Behind the motor in each robot joint, a slowly turning 12 mm tube must run true beside its encoder. This piece steadies it and carries the read board. Heights are from the rear face of the motor's 39 mm encoder ring.
- Tube bearing: 12 × 18 × 4 mm, inner ring 13.8 mm outside, from 1.5 to 5.5 mm. The output encoder's ring rests on its inner ring; the 39 mm disc starts at 6 mm.
- Read board: 59 mm across with a 23.2 mm hole. A 5 × 6 mm sensor, 17 mm from the axis at 90°, hangs 2 mm below it and must stay 0.5 mm from the motor's ring. Two more on its top, 17 mm from the axis at 0° and 180°, read the output encoder's disc, also from 0.5 mm.
- Support: four standoffs with M2.5 threads on 54 mm from 45°, ending at 0.5 mm.
- The assembly slides through a 60 mm bore with its leads: seven wires up to 1.4 mm at 180°, one at 65°.
- Clean, dry, lightly loaded. 6,000 a year.

Two read gaps depend on this piece, so the bearing seat and the board's face should come from one turning. I make it from 6061-T6 bar, then drill and notch it.

The plate is 59 mm across and 2 mm thick, so the sensor that hangs through its 10 mm window ends level with the underside, 0.5 mm from the motor's ring. A 23 mm hub centres the board. The bearing is pressed into a 17.99 mm seat against a 1 mm lip. It stands 0.5 mm proud of the hub, so the encoder ring touches only the bearing's inner ring. The lip's 16.5 mm hole clears that ring too.

The standoff holes are 2.9 mm for M2.5. That play lets the bridge find its place by the tube before it is tightened, and the bearing isn't forced sideways.

With 0.5 mm to spare round the plate, leads can't pass outside it. Notches 12 and 6 mm wide, down to 25 mm from the axis, carry them.

CAD program (CadQuery, mm):

```python
"""Encoder bridge. Carries the bearing that steadies the cable tube right under the output encoder's ring, and the read board. The motor's sensor looks through its window.
z = 0 is the plate's underside, 0.5 mm behind the rear face of the motor's encoder ring."""

import cadquery as cq

JOURNAL = 0.01
CLEAR = {2: 2.4, 2.5: 2.9, 3: 3.4, 4: 4.5, 5: 5.5, 6: 6.6}
CARRIER_WALL = 5
TUBE_BEARING = (12, 18, 4, 13.8)
LEAD_NOTCH = 12
NOTCH_ROUND = 2.5
SENSOR_R = 17
BRIDGE_D, BRIDGE_T, BRIDGE_HUB, BRIDGE_LIP, BRIDGE_WINDOW = 59, 2, (23, 4.5), (16.5, 1), 10
POST_CIRCLE = 54
POST_ANGLE = 45
MOTOR_AT = 180
BRAKE_AT = 65
LEAD_WAYS, LEAD_WAY_FLOOR = ((MOTOR_AT, LEAD_NOTCH), (BRAKE_AT, 6)), 25


def bridge_blank():
    (hub, top), (lip, floor), seat = BRIDGE_HUB, BRIDGE_LIP, TUBE_BEARING[1] - JOURNAL
    plate = cq.Workplane("XY").circle(BRIDGE_D / 2).extrude(BRIDGE_T).edges(">Z").chamfer(0.3)
    return (
        plate.union(cq.Workplane("XY").circle(hub / 2).extrude(top))
        .faces(">Z").workplane(origin=(0, 0, top))
        .cboreHole(lip, seat, top - floor)
        .edges("<Z or >Z").chamfer(0.3)
    )


def lead_way(angle, width):
    """A notch in which motor or brake leads lie while the drive unit slides into its housing."""
    return (
        cq.Workplane("XY")
        .box(2 * CARRIER_WALL, width, BRIDGE_T, centered=(False, True, False))
        .edges("|Z").fillet(NOTCH_ROUND)
        .translate((LEAD_WAY_FLOOR, 0, 0))
        .rotate((0, 0, 0), (0, 0, 1), angle)
    )


body = (
    bridge_blank()
    .copyWorkplane(cq.Workplane("XY", origin=(0, 0, BRIDGE_T)))
    .polarArray(POST_CIRCLE / 2, POST_ANGLE, 360, 4)
    .hole(CLEAR[2.5])
    .pushPoints([(0, SENSOR_R)])
    .hole(BRIDGE_WINDOW)
)
for angle, width in LEAD_WAYS:
    body = body.cut(lead_way(angle, width))

result = body
```
